This plate is the right cheek of a tilting frame that holds a spinning ball roller. Datum: the tilt axis at the plate's inner face.

- Tilt pin: 7.9 mm journal, 5.2 long.
- Roller bearing 5 x 10 x 4: 17.6 ahead, 20.5 up.
- Motor, 16 mm across: axis 14.2 ahead, 35.1 up. A cradle on the inner face holds its rear end; its leads must pass outward with their plugs on.
- Cross members lie on the plate's top edge, 42.5 up.
- Infrared emitter, 3 mm: 21.3 ahead, 6.5 up, facing inward. Its wires leave to the rear; a wheel outside bars them from the outer face.
- Rest pad: top 6 below, 11.5 ahead.
- Nothing may stand more than 27 ahead.
- Load: 150 N rearward at the bearing; the frame's stop is 53 up.
- 16 a year.

The bearing settles the thickness. Its seat is 4 mm deep from the inside, and a 1 mm lip with an 8.5 mm hole stops the outer ring, so the plate is 5 mm. It is milled from 7075-T6 and anodised, because only 1.2 mm of metal remains ahead of the bearing.

Strength elsewhere is ample. Between tilt axis and stop, 150 N bends the plate with 150 × 20.5 × 32.5 / 53 = 1,890 N mm. The 16.9 mm behind the bearing takes that at about 8 MPa.

A 7 mm slot runs from the motor's axis out through the top edge, so the leads drop in with their plugs on. M1.6 screws from outside hold the cradle, and M1.6 threads in the top edge take the cross members.

For the emitter's wires there is a 1.5 mm pocket in the outer face, and from it a 2 mm duct to the rear edge. The bottom, 6.5 below the axis, squeezes the rest pad by 0.5.

CAD program (FreeCAD, mm):

```python
"""Right side plate."""

import math
import FreeCAD as App
import Part
from FreeCAD import Vector


def polar(r, angle, at=(0, 0)):
    return at[0] + r * math.cos(math.radians(angle)), at[1] + r * math.sin(math.radians(angle))


def both_sides(*points):
    return [(side * p[0], *p[1:]) for side in (1, -1) for p in points]


PITCH = {1.6: 0.35, 2: 0.4, 2.5: 0.45, 3: 0.5, 4: 0.7, 6: 1}
CLEAR = {1.6: 1.8, 2: 2.2, 2.5: 2.7, 3: 3.2, 4: 4.3, 6: 6.4}
SINK = 2.24  # ISO 10642 head, in screw diameters
DRILL_POINT = 0.3  # of a 118 degree drill, in diameters
LEAD_IN = 0.3
RING_GRIP = 0.01
CHEEK_X, CHEEK_T = 38.5, 5
CHEEK_TOP, CHEEK_BOTTOM, CHEEK_FRONT, CHEEK_BACK, CHEEK_NECK, CHEEK_STEP = 42.5, -6.5, -23.8, 6, 1.3, 26.3
CHEEK_NOSE = -25.9  # the plate's foremost edge
CHEEK_LEDGE = (2.8, 32.6, 1.5)  # on the rear edge: its tip, and how far it stands out
ROLLER_AT, GEAR_ANGLE = (-17.6, 20.5), 77  # the roller's axis, and the direction from it to the motor's axis, in degrees from the rear upward
GEAR_MODULE = 0.5
GEAR_TEETH = 30
SPINNER_AT = polar(GEAR_MODULE * GEAR_TEETH, GEAR_ANGLE, ROLLER_AT)
SPINNER_D = 16
CRADLE_BOLTS = both_sides((4.6, -4.6))
ROLLER_BEARING, BEARING_LIP = (5, 10, 4), 8.5  # MR105
ROLLER_SEAT = ROLLER_BEARING[1] - RING_GRIP
SENSOR_POCKET = (-5, -2.5, 14.5, 1.5)  # rear end, bottom, top, depth
BEAM_AT, BEAM_D, SENSOR_HOLES = (-21.3, 6.5), 3, {1.6: [(-19, 2.4), (-19, 10.4)], 1: [(-21.3, 3.8)]}
DUCT_D = 2
DUCT_X = 3.3
FRAME_SCREWS = [CHEEK_NOSE + 2.3, -8.6]
FINE_THREAD = 4.4
TOP_SCREW_X = 41
BAFFLE_Y = -5.9
BAFFLE_T = 5
LEAD_SLOT = 7
PIVOT_PIN = (7, 8)


def bore(at, into, d, depth, lead_in=0):
    tools = [Part.makeCylinder(d / 2, depth, at, into)]
    if lead_in:
        tools.append(Part.makeCone(d / 2 + lead_in, d / 2, lead_in, at, into))
    return tools


def drilled(at, into, d, depth):
    point = Part.makeCone(d / 2, 0, DRILL_POINT * d, at + into * depth, into)
    return bore(at, into, d, depth) + [point]


def tapped(at, into, d, depth):
    return bore(at, into, d, depth) + drilled(at, into, d - PITCH[d], depth + 1.5 * PITCH[d])


def countersunk(at, into, d, depth):
    return bore(at, into, CLEAR[d], depth, (SINK * d - CLEAR[d]) / 2)


def outline(corners, x=0):
    """A closed face at x through corners (y, z) or (y, z, radius)."""
    points = [Vector(x, c[0], c[1]) for c in corners]
    bends = []
    for i, corner in enumerate(points):
        if len(corners[i]) < 3:
            bends.append([corner])
            continue
        radius = corners[i][2]
        to_last = (points[i - 1] - corner).normalize()
        to_next = (points[(i + 1) % len(points)] - corner).normalize()
        half = to_last.getAngle(to_next) / 2
        start = corner + to_last * (radius / math.tan(half))
        end = corner + to_next * (radius / math.tan(half))
        middle = corner + (to_last + to_next).normalize() * (radius / math.sin(half) - radius)
        bends.append([start, middle, end])
    edges = []
    for bend, following in zip(bends, bends[1:] + bends[:1]):
        if len(bend) == 3:
            edges.append(Part.Arc(*bend).toShape())
        edges.append(Part.LineSegment(bend[-1], following[0]).toShape())
    return Part.Face(Part.Wire(edges))


def lead_slot():
    """From the dribbler motor's axis upward."""
    y, z = SPINNER_AT
    r = LEAD_SLOT / 2
    left, right = Vector(0, y - r, z), Vector(0, y + r, z)
    up = Vector(0, 0, SPINNER_D)
    end = Part.Arc(left, Vector(0, y, z - r), right).toShape()
    sides = Part.makePolygon([right, right + up, left + up, left])
    return Part.Face(Part.Wire([end] + sides.Edges))


def inside(p):
    return Vector(0, *p), Vector(1, 0, 0)


def outside(p):
    return Vector(CHEEK_T, *p), Vector(-1, 0, 0)


(rear, low, high, depth), (tip, level, ledge) = SENSOR_POCKET, CHEEK_LEDGE
corners = [(CHEEK_FRONT, CHEEK_BOTTOM, 5), (CHEEK_BACK, CHEEK_BOTTOM, 5), (CHEEK_BACK, 14, 20), (tip - ledge, level - 0.8, 1.6), (tip, level), (CHEEK_NECK, CHEEK_TOP),
           (CHEEK_NOSE, CHEEK_TOP), (CHEEK_NOSE, CHEEK_STEP), (CHEEK_FRONT, CHEEK_STEP - 3, 3.5)]
part = outline(corners).extrude(Vector(CHEEK_T, 0, 0))

pocket = [(CHEEK_NOSE, low), (rear, low, 1.6), (rear, high, 1.6), (CHEEK_NOSE, high)]
tools = [outline(pocket, CHEEK_T - depth).extrude(Vector(depth, 0, 0))]
tools += bore(*inside((0, 0)), PIVOT_PIN[1], CHEEK_T, LEAD_IN)
tools += bore(*inside(ROLLER_AT), BEARING_LIP, CHEEK_T)
tools += bore(*inside(ROLLER_AT), ROLLER_SEAT, ROLLER_BEARING[2], 0.2)
tools.append(lead_slot().extrude(Vector(CHEEK_T, 0, 0)))
for y, z in CRADLE_BOLTS:
    tools += countersunk(*outside((SPINNER_AT[0] + y, SPINNER_AT[1] + z)), 1.6, CHEEK_T)
tools += bore(*inside(BEAM_AT), BEAM_D, CHEEK_T)
for d, places in SENSOR_HOLES.items():
    for place in places:
        tools += drilled(*outside(place), d, depth + 2)
tools += drilled(Vector(DUCT_X, CHEEK_BACK, BEAM_AT[1]), Vector(0, -1, 0), DUCT_D, CHEEK_BACK - rear + 0.5)
for y in (*FRAME_SCREWS, BAFFLE_Y + BAFFLE_T / 2):
    tools += tapped(Vector(TOP_SCREW_X - CHEEK_X, y, CHEEK_TOP), Vector(0, 0, -1), 1.6, FINE_THREAD)

for tool in tools:
    part = part.cut(tool)

result = part.removeSplitter().mirror(Vector(0, 0, 0), Vector(1, 0, 0))
Part.show(result)
```
